An oven's hot-air duct must slide out sideways for washing. Your part is the mounting end of this duct, which holds it to the tunnel's rear wall.

Measure from the edge of the inner track, towards the outer one.
- Tracks: 97 mm apart. Their lips leave 12.4 mm in front of the wall at the outer track and 13.6 mm at the inner one, where a 0.8 mm tab of another part also has to fit.
- Along the tracks: 440.4 mm, shared by two ducts side by side.
- Opening in the wall: 146 × 50 mm, its centre at 54 mm, in the middle of each duct's share.
- Duct: 150 mm wide outside, from 28.6 to 81 mm, welded to the front. It sticks out 470 mm with no other support, and weighs about 2 kg.

Air is at up to 260 °C. Each oven has four; 6,000 a year.

The part has to slide freely, yet hold up a long duct by one end. The duct's moment is 2 kg × 9.81 × 0.235 m = 4.6 Nm, or about 48 N at each track.

- **Shape:** a shallow pan, 219.6 × 96.2 mm, folded forward 12 mm on all four sides. The rim fills the tracks' depth and stiffens a thin sheet.
- **Play:** 0.4 mm at each track edge and 0.4 mm under the outer lip. Two pans take 439.2 of the 440.4 mm, so neither can wander off its opening.
- **Window:** 146 × 50 mm, set 5.5 mm from the pan's middle towards the outer track, to meet the opening in the wall.
- **Material:** 430 stainless, 1.2 mm, laser cut and folded; it stands the heat and costs less than 304.

The price of the play is sag: each 0.4 mm lets the duct's tip drop about 2 mm.

The part in OpenSCAD (millimetres):

```openscad
/*
Finger flange, the mounting end of the duct.

The origin is the middle of the pan's back, 48.5 mm from the inner track's edge.
Y points to the outer track, Z away from the wall.
*/

$fn = 96;

T = 1.2;
PLAY = 0.4;
TUNNEL = 338;
PLENUM_W = 440;
TRACK = 72;
FLANGE_D = 12;
FLANGE_H = TUNNEL / 2 - TRACK - 2 * PLAY;
JET_Z = 85;
FINGER_X = PLENUM_W / 4;
OUTLET = [146, 50];
OUTLET_Z = 41;
BOTH = [-1, 1];
eps = 0.01;

ON_FINGER = TRACK + PLAY + FLANGE_H / 2 - JET_Z;  // the flange's centre, from JET_Z like OUTLET_Z; JET_Z and TRACK are from the tunnel's middle

// A rectangle on y = 0, from -b to b, with its two lower corners rounded.
module trough(b, r, depth) {
    hull() {
        for (s = BOTH)
            translate([s * (b - r), r])
                circle(r = r);
        translate([-b, r])
            square([2 * b, depth - r]);
    }
}

// A folded strip with a flange up each side, drawn on XY and extruded over the span.
module fold(span, b, depth) {
    linear_extrude(height = span, center = true)
        difference() {
            trough(b, 2 * T, depth);
            translate([0, T])
                trough(b - T, T, depth - T + eps);
        }
}

// A sheet on z = 0, folded up on four sides, with closed corners.
module pan(length, width, depth) {
    for (side = [[[90, 0, 90], length, width / 2], [[90, 0, 0], width, length / 2]]) {
        a = side[1];
        b = side[2];
        rotate(side[0]) {
            fold(a - 4 * T, b, depth);
            // walls
            linear_extrude(height = a - 2 * T - 0.3, center = true)
                for (s = BOTH)
                    translate([s * (b - T / 2), depth / 2 + T])
                        square([T, depth - 2 * T], center = true);
        }
    }
}

module window(y, width, height, reach = 12) {
    translate([0, y, 0])
        cube([width, height, 2 * reach], center = true);
}

module flange() {
    difference() {
        pan(2 * FINGER_X - PLAY, FLANGE_H, FLANGE_D);
        window(OUTLET_Z - ON_FINGER, OUTLET[0], OUTLET[1]);
    }
}

flange();
```
